- Closes the rod end of a guided air cylinder, carries its three rod bearings and stops the piston.
- Datum: outer face and bore axis; port side toward -y. The barrel starts at 11.8 mm; its bore is 25 mm with a 0.5 mm lead-in. A 23 × 1 mm O-ring seals the cap in it.
- A 9.96 mm piston rod runs on the axis in a 10 × 12 × 7 mm bush, behind a 10 × 14 × 3.2 mm seal with wiper.
- 5.96 mm guide rods run at (13, -13) and (-13, 13) in 6 × 10 × 10 mm bushes. All bushes are 0.05 mm oversize outside.
- Screws at (13, 13) and (-13, -13): head 10.4 × 4.7 mm, its underside 5 mm deep; shank 8.1 mm.
- A stop ring 19 mm across and 3.6 mm thick, with a 20.7 × 1.2 mm bead at its base, meets the piston at 16.05 mm with up to 2.1 kN.
- M5 air port 6 mm from the datum; 15 bar proof.
- Annual need: 5,000.

Three bearings must line up, so their seats, the spigot and the seal groove are milled in one set-up. The blank is a slice of 6061-T6 profile, anodised afterwards.

A 24.94 mm spigot, 3.25 mm long, centres the cap in the barrel. It bears on both sides of its O-ring groove. The 20 mm stop-ring seat has a 20.9 mm undercut for the bead and leaves the ring 1 mm proud, so the ring meets the piston before metal does.

The rod bush presses against a shoulder 5.2 mm from the outer face. Each guide bush lies between a 0.8 mm lip and the barrel's end, so neither can creep out.

Screw holes of 8.2 mm fit the shanks closely and locate the cap in rotation. From the M5 port a 2 mm drilling leads to a curved pocket that passes under and beside the stop ring, so the ring cannot shut off the air.

The model, in build123d:

```python
"""Front cap. The cushion is the stop ring."""

import math
from build123d import *

BORE = 25
EDGE = 0.3  # chamfer at the mouths of seats
BREAK = 0.15  # chamfer on the outlines; it marks the seams
COUNTERSINK = 0.2  # at the mouths of tapped holes
DRILL_POINT = 140
TAP_DRILL = {4: 3.3, 5: 4.2, 6: 5}
LEAD_IN = 0.5  # at both ends of the bore
MOULDED_PLAY = 0.2  # on the fits of moulded pieces
WIDTH = 39.5
HALF = WIDTH / 2
PORT_FLAT = 35  # width of the port face and of the face opposite
SHOULDER_R = 12  # the other two sides curve into them
CORNER_R = 0.5
DIE_R = 0.4
SLOTS = 3
SLOT_MOUTH = 5.5
SLOT_WIDTH = 6.5
SLOT_DEPTH = 5.5
SLOT_LIP = 1.6
BOLT_SQUARE = 26
GUIDE_CORNERS = [(s * BOLT_SQUARE / 2, -s * BOLT_SQUARE / 2) for s in (1, -1)]
SCREW_CORNERS = [(s * BOLT_SQUARE / 2, s * BOLT_SQUARE / 2) for s in (1, -1)]
COLLAR_ROOT_R = 0.2
SCREW_HOLE_D = 8.2  # H7 in cap and barrel
CAP_THICK = 11.8
COUNTERBORE_D = 11
COUNTERBORE_DEPTH = 5
PORT_THREAD = 5  # M5 air port
PORT_FROM_END = 6
PORT_OFFSET = 2.6
PORT_THREAD_DEPTH = 6
PORT_DEPTH = 11
AIR_D = 2  # drilling from the port to the chamber
AIR_RADIUS = 9.8
AIR_POCKET = 3  # width of the curved pocket that takes the air under the cushion and past its bead
AIR_POCKET_RADIUS = 9.4
AIR_POCKET_ARC = 30
AIR_POCKET_SUNK = 1  # below the cushion's seat
AIR_AT = (PORT_OFFSET, -math.sqrt(AIR_RADIUS**2 - PORT_OFFSET**2))
AIR_ANGLE = math.degrees(math.atan2(AIR_AT[1], AIR_AT[0]))
SPIGOT_D = BORE - 0.06
SPIGOT_LENGTH = 3.25  # bears in the bore on both sides of its O-ring
SPIGOT_LAND = 0.45  # the part that bears behind the O-ring, past the bore's lead-in
CAP_HEIGHT = CAP_THICK + SPIGOT_LENGTH
CORD = 1  # of the O-ring
RING_GROOVE_DEPTH = 0.8 * CORD
RING_GROOVE_WIDTH = 1.4 * CORD
RING_GROOVE_D = BORE - 2 * RING_GROOVE_DEPTH
RING_GROOVE_AT = CAP_THICK + LEAD_IN + SPIGOT_LAND
SEAT_D = 20
CUSHION_THICK = 3.6
CUSHION_PROUD = 1  # keeps the piston this far off the spigot
CUSHION_BEAD_D = 20.7  # snaps into the seat's undercut
CUSHION_BEAD = 1.2
SEAT_UNDERCUT_D = CUSHION_BEAD_D + MOULDED_PLAY
SEAT_UNDERCUT = CUSHION_BEAD + MOULDED_PLAY
SEAT_FLOOR = CAP_HEIGHT + CUSHION_PROUD - CUSHION_THICK
MOUTH_D = 12
MOUTH_LENGTH = 1
ROD_SEAL_D = 14  # groove for a 10 x 14 seal and wiper
ROD_SEAL_GROOVE = 3.2
ROD_PASSAGE_D = 10.5
ROD_BUSH_D = 12
ROD_BUSH_AT = MOUTH_LENGTH + ROD_SEAL_GROOVE + 1
GUIDE_MOUTH_D = 8
GUIDE_MOUTH_LENGTH = 0.8  # this lip and the barrel's end face shut the guide bush in
GUIDE_BUSH_D = 10
UP = (Align.CENTER, Align.CENTER, Align.MIN)


def point_depth(d):
    """Length of a drill's point."""
    return d / 2 / math.tan(math.radians(DRILL_POINT / 2))


def half_section(points):
    """A closed half section of (radius, z) points, to revolve about z."""
    with BuildSketch(Plane.XZ) as section:
        Polygon(*points, align=None)
    return section.sketch


def tapped_hole(thread, thread_depth, drill_depth):
    """A blind tapped hole along +z, with its countersink and drill point."""
    core = TAP_DRILL[thread]
    with BuildPart() as hole:
        revolve(half_section([
            (0, 0), (thread / 2 + COUNTERSINK, 0), (thread / 2, COUNTERSINK), (thread / 2, thread_depth), (core / 2, thread_depth),
            (core / 2, drill_depth), (0, drill_depth + point_depth(core)),
        ]), Axis.Z)
    return hole.part


def rims(part, z, *diameters):
    """The round edges of those diameters at height z."""
    level = part.edges().filter_by(GeomType.CIRCLE).filter_by_position(Axis.Z, z - 0.001, z + 0.001)
    return [edge for edge in level if any(abs(2 * edge.radius - d) < 0.001 for d in diameters)]


def outer_edges(part, z):
    """The outline of the flat face at height z."""
    level = part.faces().filter_by(Plane.XY).filter_by_position(Axis.Z, z - 0.001, z + 0.001)
    return level.sort_by(SortBy.AREA)[-1].outer_wire().edges()


def body_outline():
    """The outline that the cap shares with the barrel, without its slots."""
    drop = (WIDTH - PORT_FLAT) / 2
    side = HALF - math.sqrt(SHOULDER_R**2 - (SHOULDER_R - drop) ** 2)
    with BuildSketch() as outline:
        with BuildLine():
            for sy in (1, -1):
                Line((-PORT_FLAT / 2, sy * HALF), (PORT_FLAT / 2, sy * HALF))
                Line((sy * HALF, -side), (sy * HALF, side))
                for sx in (1, -1):
                    RadiusArc((sx * PORT_FLAT / 2, sy * HALF), (sx * HALF, sy * side), sx * sy * SHOULDER_R)
        make_face()
        fillet([v for v in outline.vertices() if abs(v.Y) > HALF - 0.001], CORNER_R)
    return outline.sketch


def body_section(lipped, root_r=DIE_R):
    """The outline with its slots: lipped T-slots as in the barrel, or plain dovetails as in this cap."""
    mouth, width = SLOT_MOUTH / 2, SLOT_WIDTH / 2
    lip = [(-SLOT_LIP, mouth), (mouth - width - SLOT_LIP, width)] if lipped else [(0, mouth)]
    flank = [(1, mouth), *lip, (-SLOT_DEPTH, width)]
    with BuildSketch() as section:
        add(body_outline())
        with PolarLocations(HALF, SLOTS, angular_range=90 * SLOTS):
            Polygon(*flank, *[(u, -v) for u, v in reversed(flank)], align=None, mode=Mode.SUBTRACT)
        for beside, r in ((mouth, DIE_R), (width, root_r)):
            fillet([v for v in section.vertices() if abs(min(abs(v.X), abs(v.Y)) - beside) < 0.0001], r)
    return section.sketch


def cap_body(screws, seat_floor):
    """The cap without its bearing seats: spigot, cushion seat, port and screw holes. Outer face at z = 0."""
    with BuildPart() as cap:
        extrude(body_section(lipped=False), CAP_THICK)
        chamfer(outer_edges(cap, 0) + outer_edges(cap, CAP_THICK), BREAK)
        # Spigot with its O-ring groove, and the undercut seat of the cushion
        groove_end = RING_GROOVE_AT + RING_GROOVE_WIDTH
        revolve(half_section([
            (0, CAP_THICK), (SPIGOT_D / 2, CAP_THICK), (SPIGOT_D / 2, RING_GROOVE_AT), (RING_GROOVE_D / 2, RING_GROOVE_AT),
            (RING_GROOVE_D / 2, groove_end), (SPIGOT_D / 2, groove_end), (SPIGOT_D / 2, CAP_HEIGHT), (0, CAP_HEIGHT),
        ]), Axis.Z)
        with Locations((0, 0, seat_floor)):
            Cylinder(SEAT_D / 2, CAP_HEIGHT, align=UP, mode=Mode.SUBTRACT)
            Cylinder(SEAT_UNDERCUT_D / 2, SEAT_UNDERCUT, align=UP, mode=Mode.SUBTRACT)
        chamfer(rims(cap, CAP_HEIGHT, SPIGOT_D, SEAT_D), EDGE)
        # Collar screws
        with Locations(*screws):
            Cylinder(SCREW_HOLE_D / 2, CAP_THICK, align=UP, mode=Mode.SUBTRACT)
            Cylinder(COUNTERBORE_D / 2, COUNTERBORE_DEPTH, align=UP, mode=Mode.SUBTRACT)
        chamfer(rims(cap, 0, COUNTERBORE_D), EDGE)
        chamfer(rims(cap, COUNTERBORE_DEPTH, SCREW_HOLE_D), COLLAR_ROOT_R)
        # Port
        with Locations(Plane((PORT_OFFSET, -HALF, PORT_FROM_END), z_dir=(0, 1, 0))):
            add(tapped_hole(PORT_THREAD, PORT_THREAD_DEPTH, PORT_DEPTH), mode=Mode.SUBTRACT)
        # Air way from the port to a pocket beside the cushion
        with Locations((*AIR_AT, PORT_FROM_END)):
            Cylinder(AIR_D / 2, CAP_HEIGHT, align=UP, mode=Mode.SUBTRACT)
        with BuildSketch(Plane.XY.offset(seat_floor - AIR_POCKET_SUNK)):
            with BuildLine(mode=Mode.PRIVATE):
                centre_line = CenterArc((0, 0), AIR_POCKET_RADIUS, AIR_ANGLE - AIR_POCKET_ARC / 2, AIR_POCKET_ARC)
            SlotArc(centre_line, AIR_POCKET)
        extrude(amount=CAP_HEIGHT, dir=(0, 0, 1), mode=Mode.SUBTRACT)
    return cap.part


with BuildPart() as cap:
    add(cap_body(SCREW_CORNERS, SEAT_FLOOR))
    # Mouth, rod seal groove, and the seat of the rod bush with its shoulder
    groove_end = MOUTH_LENGTH + ROD_SEAL_GROOVE
    revolve(half_section([
        (0, 0), (MOUTH_D / 2, 0), (MOUTH_D / 2, MOUTH_LENGTH), (ROD_SEAL_D / 2, MOUTH_LENGTH), (ROD_SEAL_D / 2, groove_end),
        (ROD_PASSAGE_D / 2, groove_end), (ROD_PASSAGE_D / 2, ROD_BUSH_AT), (ROD_BUSH_D / 2, ROD_BUSH_AT),
        (ROD_BUSH_D / 2, SEAT_FLOOR), (0, SEAT_FLOOR),
    ]), Axis.Z, mode=Mode.SUBTRACT)
    # Mouths of the guide rods; the seats of their bushes lie behind them
    with Locations(*GUIDE_CORNERS):
        Cylinder(GUIDE_MOUTH_D / 2, CAP_THICK, align=UP, mode=Mode.SUBTRACT)
        with Locations((0, 0, GUIDE_MOUTH_LENGTH)):
            Cylinder(GUIDE_BUSH_D / 2, CAP_THICK, align=UP, mode=Mode.SUBTRACT)
    chamfer(rims(cap, 0, MOUTH_D, GUIDE_MOUTH_D) + rims(cap, SEAT_FLOOR, ROD_BUSH_D) + rims(cap, CAP_THICK, GUIDE_BUSH_D), EDGE)

result = cap.part
```
